Two charging contacts stand on a ledge at the front of a robotic mower and need a cover that also finishes the nose. Take the origin on the ledge, midway between the contacts, with x forward and z up.

The contacts are at y ±25 mm, 16 wide and 14 high, with their front faces at x 6. The station's pins, 6 mm thick, come in level from the front at z 7, up to 5 mm off sideways and 3 mm in height. Wires run from the contacts to a 10 mm hole at x 2, y 0. The shell's wall stands behind, at x -5, and rises 29 mm. The ledge is 3 mm thick, about 205 wide, and can be reached from below. It runs 12 mm forward in the middle and curves back toward its ends.

Expect sun, rain and knocks against garden furniture. We need 30,000 a year.

The cover has to pass two pins and hide everything else, so I make it a hollow bar, about 200 mm wide and 31 mm high, open at the back and underneath. It is moulded in ASA, which keeps its colour in the sun, with 2 mm walls.

A pin's side can lie 3 + 5 = 8 mm off centre. Openings 22 mm wide leave 3 mm beyond that. Their top edge, at 16 mm, leaves the same above a pin that arrives high. I run both openings down to the ledge and lean their flanks by about 3°. The mould's core can then close against the cavity there, and no slide is needed.

Two bosses inside, at y ±52 mm, take 2.9 mm screws from below. They stand well outside the contacts, leave the wires' way to the middle free, and keep the front clean.

The model, in FreeCAD:

```python
"""Nose insert. x forward, y to the left, z up, in the mower's coordinates: the origin on the ledge, midway between the contacts, is at (388, 0, 131) here."""

import math
import FreeCAD as App
import Part
from FreeCAD import Vector


def sides(*spots):
    """Each spot (x, y, ...) on the right and on the left."""
    return [(x, way * y, *rest) for x, y, *rest in spots for way in (-1, 1)]


DRAFT = 1.5
NOSE_SEAT, NOSE_BACK, NOSE_WALL = 131, 383.6, 2
NOSE_BAR = [(0, 162, 398), (45, 161, 397), (80, 156, 393), (112, 146, 386)]  # y, z of the top, x of the foot
NOSE_SCREWS = sides((388.5, 52))
CONTACT_SCREWS = sides((388, 25))
PORT_W, PORT_TOP = 22, 147  # the openings for the station's pins
SMALL = 2.9
FAR = 600


def lean(height, degrees=DRAFT):
    return abs(height) * math.tan(math.radians(degrees))


def box(x0, x1, y0, y1, z0, z1):
    return Part.makeBox(x1 - x0, y1 - y0, z1 - z0, Vector(x0, y0, z0))


def cored(at, screw, z0, z1):
    """The cored hole for a thread-forming screw, upward from its mouth at z0."""
    r = 0.4 * screw
    mouth = Part.makeCone(r + 0.4, r + 0.05, 0.6, Vector(*at, z0))
    core = Part.makeCone(r + 0.05, r + 0.05 - lean(z1 - z0, 0.6), z1 - z0 - 0.6, Vector(*at, z0 + 0.6))
    return [mouth, core]


def oblong(x0, x1, y0, y1, z, grow=0.0):
    """A rectangular wire at z, grown outward on all sides."""
    x0, x1, y0, y1 = x0 - grow, x1 + grow, y0 - grow, y1 + grow
    return Part.makePolygon([Vector(x0, y0, z), Vector(x1, y0, z), Vector(x1, y1, z), Vector(x0, y1, z), Vector(x0, y0, z)])


def prism(sizes, z0, z1, draft=0.0, grow=0.0):
    """The oblong at z0 carried to z1, widening by the draft."""
    return Part.makeLoft([oblong(*sizes, z0, grow), oblong(*sizes, z1, grow + math.copysign(lean(z1 - z0, draft), draft))], True, True)


def boss(at, screw, seat, root):
    r = screw + 0.1
    return Part.makeCone(r, r + lean(root - seat, 0.6), root - seat, Vector(*at, seat))


def faired(rows):
    """Halves the steps between the rows of a control net, as a cubic B-spline does."""
    out = [rows[0]]
    for k in range(1, len(rows)):
        out.append([(a + b) * 0.5 for a, b in zip(rows[k - 1], rows[k])])
        out.append([(a + b * 6 + c) * 0.125 for a, b, c in zip(*rows[k - 1:k + 2])] if k < len(rows) - 1 else rows[k])
    return out


def inset(rows, wall):
    """The net moved inward by wall, each point of the end rows within the plane of its row."""
    out = []
    for k, row in enumerate(rows):
        ways = [(b - a).normalize() for a, b in zip(rows[max(k - 1, 0)], rows[min(k + 1, len(rows) - 1)])]
        facing = sum((a.cross(b) for a, b in zip(row, row[1:] + row[:1])), Vector()).normalize()
        sense, moved = math.copysign(1, facing.dot(sum(ways, Vector()))), []
        for j, (spot, way) in enumerate(zip(row, ways)):
            one, two = [way.cross(side).normalize() * sense for side in (spot - row[j - 1], row[(j + 1) % len(row)] - spot)]
            step = (one + two) * (wall / max(1 + one.dot(two), 0.5))
            moved.append(spot + step - way * (step.dot(facing) / way.dot(facing) if k in (0, len(rows) - 1) else 0))
        out.append(moved)
    return out


def spacing(count):
    """Multiplicities and knots of a clamped cubic with count poles."""
    return [4] + [1] * (count - 4) + [4], [float(k) for k in range(count - 2)]


def curve(points):
    mults, knots = spacing(len(points))
    spline = Part.BSplineCurve()
    spline.buildFromPolesMultsKnots(points, mults, knots, False, 3)
    return spline.toShape()


def strip(one, two):
    """The ruled face between the curves on two lines of poles."""
    mults, knots = spacing(len(one))
    surface = Part.BSplineSurface()
    surface.buildFromPolesMultsKnots([one, two], [2, 2], mults, [0.0, 1.0], knots, False, False, 1, 3)
    return surface.toShape()


def sculpted(net, blends, wall=0.0):
    """A smooth solid on a control net of closed rows of (x, y, z), whose corners are character lines; with wall, the room inside it.
    blends: how far each corner is rounded."""
    rows = faired([[Vector(*p) for p in row] for row in net])
    rows = inset(rows, wall) if wall else rows
    lines = [list(line) for line in zip(*rows)]

    def toward(line, other, blend):
        return [a + (b - a) * min(blend / (b - a).Length, 0.46) for a, b in zip(line, other)]

    corners = []
    for j, line in enumerate(lines):
        blend = max(blends[j] - 0.35 * wall, 1)
        start, end = toward(line, lines[j - 1], blend), toward(line, lines[(j + 1) % len(lines)], blend)
        corners.append([start, [(a + b * 2 + c) * 0.25 for a, b, c in zip(start, line, end)], end] if blends[j] else [line])
    faces = [strip(corners[j - 1][-1], corner[0]) for j, corner in enumerate(corners)]
    for corner in corners:
        if len(corner) > 1:
            faces += Part.makeLoft([Part.Wire([curve(line)]) for line in corner], False, False, False, 8).Faces
    skin = Part.Compound(faces)
    skin.sewShape()
    faces = skin.Faces
    for k in (0, -1):
        ends = [line[k] for corner in corners for line in corner]
        rim = [e for e in skin.Edges if all(min((v.Point - p).Length for p in ends) < 1e-4 for v in e.Vertexes)]
        faces.append(Part.Face(Part.Wire(Part.sortEdges(rim)[0])))
    skin = Part.Compound(faces)
    skin.sewShape()
    return Part.Solid(skin.Shells[0])


def round_nose(half):
    """Rows that run from the middle to the left, completed by their images on the right."""
    return [*[[(x, -y, z) for x, y, z in row] for row in half[:0:-1]], *half]


def nose_bar(wall=0.0):
    rows = [[(foot + 1, y, NOSE_SEAT - 12), (foot - 2, y, (NOSE_SEAT + z) / 2), (min(388, foot - 4), y, z), (340, y, z + 1), (340, y, NOSE_SEAT - 12)] for y, z, foot in NOSE_BAR]
    return sculpted(round_nose(rows), (0, 8, 3, 0, 0), wall).common(prism((345, 420, -101, 101), NOSE_SEAT - 5, 180, -3, -wall))


def port(y):
    corners = [(y - PORT_W / 2 - 1, NOSE_SEAT - 2), (y + PORT_W / 2 + 1, NOSE_SEAT - 2), (y + PORT_W / 2, PORT_TOP), (y - PORT_W / 2, PORT_TOP)]
    profile = Part.makePolygon([Vector(385, *c) for c in corners + corners[:1]])
    body = Part.Face(profile).extrude(Vector(470 - 385, 0, 0))
    return body.makeFillet(2, [e for e in body.Edges if e.BoundBox.ZMin > PORT_TOP - 0.1 and e.BoundBox.XLength > 1])


def ports():
    return [port(y) for _, y in CONTACT_SCREWS]


room = nose_bar(NOSE_WALL)
room = room.cut([boss(at, SMALL, NOSE_SEAT - 8, 170) for at in NOSE_SCREWS])

nose = nose_bar().cut(room)
nose = nose.common(box(NOSE_BACK, FAR, -FAR, FAR, NOSE_SEAT, FAR))
nose = nose.cut([*ports(), *[part for at in NOSE_SCREWS for part in cored(at, SMALL, NOSE_SEAT, NOSE_SEAT + 20)]])

result = nose
Part.show(result)
```
